Each half of a hybrid stepper rotor is a stack of thirteen 0.5 mm sheets, and this is the outermost one; there are two halves in a motor, so 40,000 are needed a year. About the shaft's axis, it sits on a 12 mm seat with a keyway 4 mm wide, whose floor is 5.1 mm from the axis, and takes four pegs, 1.5 mm across and 0.25 mm high, from the sheet beneath, on a 9 mm radius at 45° to the keyway. Its 50 teeth run inside a 25.12 mm stator bore with 0.06 mm of air gap, and the second half, made of the same sheets turned over on the same keyway, must stand half a tooth pitch, 3.6°, from the first.

One tooth pattern has to serve both halves, so the teeth stand a quarter pitch, 1.8°, off the tab. Turned over, they stand as far on its other side, and the two halves differ by 3.6°.

The sheet is stamped from 0.5 mm M400-50A in a progressive die. The tab is 3.98 mm wide in the 4 mm keyway and clears its floor by 0.1 mm, so its sides do the locating, within about 0.1°. The hole is 12.02 mm, which leaves a film of adhesive on the seat.

At the four peg positions the sheet is pierced right through, 1.5 mm across. The pegs from below enter and hold, and as this sheet has none of its own, the die doesn't lock it to the next stack.

Tooth gaps are 0.95 mm wide and 0.65 mm deep with round bottoms, which leaves teeth about 0.62 mm wide at the rim. The 25 mm outside is ground on the finished rotor, because stamping and stacking would eat up the air gap.

The part in FreeCAD (millimetres):

```python
"""Rotor end lamination."""

import math

import FreeCAD as App
import Part
from FreeCAD import Vector

SHEET = 0.5
TOOTH_GAP = 0.95
TOOTH_DEPTH = 0.65
INTERLOCK_D = 1.5  # half-sheared pegs that hold a stack together
ROTOR_D = 25.0
ROTOR_TEETH = 50
INTERLOCK_CIRCLE_R = 9.0
SEAT_D = 12.0
KEY_W, KEY_FLOOR = 4.0, 5.1  # keyway for the sheets' tabs; its floor from the axis
KEY_CLEAR = 0.1  # under a tab
BOND_GAP = 0.02  # on the seat and across a tab, which so clocks each half within 0.1 degree
TOOTH_ANGLE = 360 / ROTOR_TEETH


def polar(radius, degrees):
    return radius * math.cos(math.radians(degrees)), radius * math.sin(math.radians(degrees))


def tooth_gap(bottom_r):
    """A round-bottomed gap on +x that opens toward the air gap."""
    r = TOOTH_GAP / 2
    inner = bottom_r + r
    outer = bottom_r + 2 * TOOTH_GAP
    edges = [
        Part.Arc(Vector(inner, r, 0), Vector(bottom_r, 0, 0), Vector(inner, -r, 0)).toShape(),
        Part.makeLine(Vector(inner, -r, 0), Vector(outer, -r, 0)),
        Part.makeLine(Vector(outer, -r, 0), Vector(outer, r, 0)),
        Part.makeLine(Vector(outer, r, 0), Vector(inner, r, 0)),
    ]
    return Part.Face(Part.Wire(edges))


ROTOR_INTERLOCKS = [polar(INTERLOCK_CIRCLE_R, angle) for angle in range(45, 360, 90)]


def seat_section(play=0.0, clear=0.0):
    """Round, less the keyway on +y."""
    r = (SEAT_D + play) / 2
    x = (KEY_W - play) / 2
    y = math.sqrt(r**2 - x**2)
    floor = KEY_FLOOR + clear
    edges = [
        Part.Arc(Vector(-x, y, 0), Vector(0, -r, 0), Vector(x, y, 0)).toShape(),
        Part.makeLine(Vector(x, y, 0), Vector(x, floor, 0)),
        Part.makeLine(Vector(x, floor, 0), Vector(-x, floor, 0)),
        Part.makeLine(Vector(-x, floor, 0), Vector(-x, y, 0)),
    ]
    return Part.Face(Part.Wire(edges))


def rotor_gap_angles():
    """A quarter pitch off the tab: turned over, a sheet's teeth stand half a pitch further on."""
    return [(k + 0.25) * TOOTH_ANGLE for k in range(ROTOR_TEETH)]


def rotor_blank():
    up = Vector(0, 0, SHEET)
    sheet = Part.makeCylinder(ROTOR_D / 2, SHEET)
    sheet = sheet.cut(seat_section(BOND_GAP, KEY_CLEAR).extrude(up))
    gap = tooth_gap(ROTOR_D / 2 - TOOTH_DEPTH).extrude(up)
    return sheet.cut([gap.rotated(Vector(0, 0, 0), Vector(0, 0, 1), angle) for angle in rotor_gap_angles()])


blank = rotor_blank()
holes = [Part.makeCylinder(INTERLOCK_D / 2, SHEET, Vector(x, y, 0)) for x, y in ROTOR_INTERLOCKS]

result = blank.cut(holes).removeSplitter()
Part.show(result)
```
